- Carries one end of a jack's cross pin in the thin side wall of a robot's boom, and keeps the jack's eye in the middle.
- Datum: the boom's middle plane, on the pin's axis.
- Boom wall: from 46 to 50 mm out, with a 25 mm hole. At some places a stiffener's web stands behind it, 26.5 to 29.5 mm out, with a 26 mm hole.
- Jack eye: 26 mm wide, centred on the datum.
- Pin: 20 mm in diameter. Its head and its end cap are 28 mm across and stand 104.3 mm apart.
- Load: 7.5 kN across the axis, half of the jack's 15 kN peak.
- It goes in from outside, after the boom is closed.
- Outdoors; 80 a year.

A 20 mm pin straight in the 4 mm wall would press it with 94 MPa and leave the eye free to wander along the pin. The sleeve spreads the load over the 25 mm hole, at 75 MPa, and reaches in to within 0.2 mm of the eye.

It is turned from 6061, bored 20 mm for the pin and anodised. The outside is 24.94 mm, a close sliding fit in the wall that also passes the stiffener's 26 mm hole.

A flange 33 mm across and 2 mm thick stops it on the boom's outer face. The pin's head and cap bear on the two flanges with 0.3 mm of play, so the sleeves can't come out and need no fixing of their own. The inner end is chamfered to find the hole.

CAD program (CadQuery, mm):

```python
"""Boom sleeve."""

import cadquery as cq

JACK_PIN_D = 20
EYE_W = 26
BOOM_W = 100
SLEEVE_D = 25

a, b, inner, out = JACK_PIN_D / 2, SLEEVE_D / 2 - 0.03, EYE_W / 2 + 0.2, BOOM_W / 2

# A half section (radius, z) to revolve about z.
section = [
    (a + 0.5, inner),
    (b - 0.8, inner),
    (b, inner + 0.8),
    (b, out),
    (b + 4, out),
    (b + 4, out + 2),
    (a + 0.5, out + 2),
    (a, out + 1.5),
    (a, inner + 0.5),
]

result = cq.Workplane("XZ").polyline(section).close().revolve(360, (0, 0, 0), (0, 1, 0))
```
